This is the leaf of a double door that opens second. The door closes a switch room, which is aired elsewhere.

x runs from the opening's middle, y inward from the wall's outside, heights from the foundation.

- The opening's edge is at x = -950 mm; its sill is at 163 and its head at 2263.
- Hinge knuckles, 28 mm thick, have their axis at x = -948, y = -17, at heights 415 and 1965. Their upper halves are fixed to the leaf's outer face.
- A frame lip, 22 mm wide, carries 8 mm foam on its front, which is at y = 33. The shut leaf squeezes the foam to 6 mm.
- The other leaf begins at x = -48 and its back is at y = 27. It must shut against this one.
- That leaf's locking tongue turns in at y = 30.3, height 1350, with its tip at x = -48. It needs something to grip behind.
- Wind of 10 m/s puts about 120 N on the open leaf.
- IP23; 240 a year.

The leaf must shut flush, press evenly on foam and give the other leaf a stop. I fold it as a pan from 2 mm DC01, laser-cut, with flanges on all four edges that keep a sheet of 894 x 2092 mm flat.

The face lies at y = -3, where the hinge knuckles touch it. The pan is 30 mm deep, so its rear edges reach y = 27 and squeeze the foam to 6 mm. Gaps of 4 mm remain to the frame and to the other leaf.

The meeting edge is folded once more, into a lip that reaches 26 mm behind the other leaf, with 1 mm between them. The lip covers the gap, stops the other leaf, and gives the locking tongue its grip: its back is at y = 30, and the tongue passes 0.3 mm behind.

This lip lies as deep as the foam and would cut into it. It is therefore shorter than the leaf, and ends 3 mm from the foam at top and bottom.

CAD program (build123d, mm):

```python
"""Passive leaf."""

from math import radians, sin, tan
from build123d import *

SHEET = 2
PANEL_R = 4
BASE_H = 160
OPEN_W = 1900
OPEN_H = 2100
FRAME_T = 3
FRAME_LIP = 22
SILL_Z = BASE_H + FRAME_T
OPEN_MID = SILL_Z + OPEN_H / 2
LEAF_GAP, LEAF_D, MEETING_X = 4, 30, -50
LEAF_H, LEAF_BACK = OPEN_H - 2 * LEAF_GAP, LEAF_D - FRAME_T
ACTIVE = (MEETING_X + LEAF_GAP / 2, OPEN_W / 2 - LEAF_GAP)
PASSIVE = (LEAF_GAP - OPEN_W / 2, MEETING_X - LEAF_GAP / 2)
LEVER_AT = (112, 1350)
BOSS_D = 26
KEY_AT, KEY_D = (60, 1250), 60
ADD = Mode.ADD
CUT = Mode.SUBTRACT
RIGHT = (1, 0, 0)
BACK = (0, 1, 0)
UP = (0, 0, 1)
WAYS = {"x": RIGHT, "y": BACK, "z": UP}
FAR = 6000


def across(axis, at):
    """The sketch plane square to an axis. Its coordinates are y, z or x, z or x, y."""
    return {"x": Plane.YZ.offset(at), "y": Plane.XZ.offset(-at), "z": Plane.XY.offset(at)}[axis]


def outline(points, plane):
    """A closed sketch through points (u, v), or (u, v, radius) for a round corner."""
    corners = []
    for before, here, after in zip([points[-1], *points], points, [*points[1:], points[0]]):
        p = Vector(here[:2])
        if len(here) == 2 or not here[2]:
            corners.append([p])
            continue
        a, b = (Vector(before[:2]) - p).normalized(), (Vector(after[:2]) - p).normalized()
        half = radians(a.get_angle(b)) / 2
        corners.append([p + a * (here[2] / tan(half)), p + (a + b).normalized() * (here[2] / sin(half) - here[2]), p + b * (here[2] / tan(half))])
    with BuildSketch(plane) as sketch:
        with BuildLine():
            for corner, following in zip(corners, [*corners[1:], corners[0]]):
                if len(corner) == 3:
                    ThreePointArc(*corner)
                if (following[0] - corner[-1]).length > 1e-6:
                    Line(corner[-1], following[0])
        make_face()
    return sketch.sketch


def span(u0, u1, v0, v1, r=0):
    return [(u0, v0, r), (u1, v0, r), (u1, v1, r), (u0, v1, r)]


def band(line, t, r):
    """The outline of a strip t thick about its middle line. Corners have the inside radius r, or their own third number."""
    points, sides = [Vector(p[:2]) for p in line], {1: [], -1: []}
    ways = [(b - a).normalized() for a, b in zip(points, points[1:])]
    for given, p, a, b in zip(line, points, [ways[0], *ways], [*ways, ways[-1]]):
        shift, turn = Vector(-a.Y - b.Y, a.X + b.X) * (t / 2 / (1 + a.dot(b))), a.cross(b).Z
        inside = given[2] if len(given) > 2 else r
        for side, found in sides.items():
            q = p + shift * side
            found.append((q.X, q.Y, 0 if abs(turn) < 1e-9 else inside if turn * side > 0 else inside + t))
    return sides[-1] + sides[1][::-1]


def prism(axis, points, start, end, mode=ADD):
    """Extrudes an outline along an axis."""
    extrude(outline(points, across(axis, min(start, end))), amount=abs(end - start), dir=WAYS[axis], mode=mode)


def block(x0, x1, y0, y1, z0, z1, mode=ADD):
    prism("z", span(x0, x1, y0, y1), z0, z1, mode)


def folded(axis, line, t, start, end, r=None):
    """Sheet bent to a middle line. The inside radius is one thickness unless it is given."""
    prism(axis, band(line, t, r or t), start, end)


def rounds(axis, centres, d, start, end, mode=ADD):
    with BuildSketch(across(axis, min(start, end))) as sketch:
        with Locations(*centres):
            Circle(d / 2)
    extrude(sketch.sketch, amount=abs(end - start), dir=WAYS[axis], mode=mode)


def holes(axis, centres, d, start=-FAR, end=FAR):
    rounds(axis, centres, d, start, end, CUT)


def pan(x0, x1, z0, z1, face, depth, r=PANEL_R):
    """A pan with its face at y = face, four flanges toward +y and relieved corners."""
    h, bend = SHEET / 2, r + SHEET
    folded("z", [(x0 + h, face + depth), (x0 + h, face + h), (x1 - h, face + h), (x1 - h, face + depth)], SHEET, z0 + bend, z1 - bend, r)
    folded("x", [(face + depth, z0 + h), (face + h, z0 + h), (face + h, z1 - h), (face + depth, z1 - h)], SHEET, x0 + bend, x1 - bend, r)


edges = PASSIVE

with BuildPart() as part:
    pan(*edges, OPEN_MID - LEAF_H / 2, OPEN_MID + LEAF_H / 2, -FRAME_T, LEAF_D)
    if edges == ACTIVE:
        holes("y", [LEVER_AT], BOSS_D + 0.2)
        holes("y", [KEY_AT], KEY_D + 0.4)
    else:  # its meeting edge is folded once more, into the lip on which the active leaf shuts
        x, y, half = edges[1] - SHEET / 2, LEAF_BACK + SHEET / 2 + 1, OPEN_H / 2 - FRAME_LIP - 3
        block(x - SHEET, x + SHEET, LEAF_BACK - 5, FAR, 0, FAR, CUT)
        folded("z", [(x, 10), (x, y), (MEETING_X + 28, y)], SHEET, OPEN_MID - half, OPEN_MID + half, PANEL_R)

result = part.part
```
